Two M8 bolts clamp motor brackets across the end of an aluminium arm tube, 50 mm outside and 46 mm inside. Tightened to 19 N·m, they would crush it. Design what goes inside the tube to prevent that.

Put the datum on the tube's axis, midway between the bolts. The bolts cross the axis 18 mm to each side of it. Three motor leads of 10 mm run past, on both sides of the bolts, with their centres 10.5 mm from the plane in which the bolts lie; they must not chafe. At the datum, square to the bolts, a 10 mm mast passes through on one tube, and on the others rinse water drains there. The part goes in from the tube's open end and must stay put while the bolts are fitted. 288 a year.

The leads set the thickness. Their inner sides run 5.5 mm from the bolts' plane, so a web 10 mm thick leaves them 0.5 mm.

At 19 N·m each M8 bolt pulls about 19 / (0.2 × 0.008) = 11.9 kN. The web is 54 mm long and spans the tube. Its smallest section, at the mast's hole, is about 308 mm², so two bolts give 77 MPa, well within 6061-T6.

The edges are crowned to 45.6 mm, which leaves 0.2 mm of glue all round and lets the web bear on the curved wall. The ends are fully rounded, so a lead that is pulled past meets no corner. The bolt holes are 8.2 mm, a close fit, and a 10.5 mm hole passes the mast or the water. The web is milled from flat bar on its edge, tumbled smooth and anodised.

The model, in build123d:

```python
"""Tip insert. x runs along the tube's axis, and x = 0 is midway between the two bolts, which lie along z."""

from build123d import *

BOND = 0.2  # glue gap on each side
SHEAR = {6: 6.2, 8: 8.2}  # close holes for bolts in shear
TUBE_D = 50
TUBE_WALL = 2
SOCKET_L = 120
INSERT_D = TUBE_D - 2 * TUBE_WALL - 2 * BOND  # where bolts cross a tube, a bonded web bears their clamping force and guards the leads
TIP_WEB = (10, 9, SHEAR[8])
TIP_BOLTS = (-18, 18)
TIP_WEB_HOLE = 10.5  # for the mast


def bores(plane, points, d, depth):
    """Round holes that go into the plane."""
    with Locations(*[plane * Pos(x, y) for x, y in points]):
        Cylinder(d / 2, depth, align=(Align.CENTER, Align.CENTER, Align.MAX), mode=Mode.SUBTRACT)


ORIGIN = [(0, 0)]


def top(z):
    return Plane.XY.offset(z)


def side(y):
    """The face at y that looks toward -y, with x and z as its axes."""
    return Plane.XZ.offset(-y)


def insert_outline(bolts, web):
    thick, nose, _ = web
    with BuildSketch() as outline:
        with Locations(((max(bolts) + min(bolts)) / 2, 0)):
            SlotOverall(max(bolts) - min(bolts) + 2 * nose, thick)
    return outline.sketch


def tube_insert(bolts, web):
    """A smooth web round a row of bolts, which lie along z. Its edges are crowned to the tube's bore."""
    with BuildPart() as piece:
        extrude(insert_outline(bolts, web), amount=TUBE_D / 2, both=True)
        Cylinder(INSERT_D / 2, 4 * SOCKET_L, rotation=(0, 90, 0), mode=Mode.INTERSECT)
        bores(top(TUBE_D / 2), [(x, 0) for x in bolts], web[2], TUBE_D)
    return piece.part


with BuildPart() as piece:
    add(tube_insert(TIP_BOLTS, TIP_WEB))
    bores(side(-TIP_WEB[0] / 2), ORIGIN, TIP_WEB_HOLE, TIP_WEB[0])

result = piece.part
```
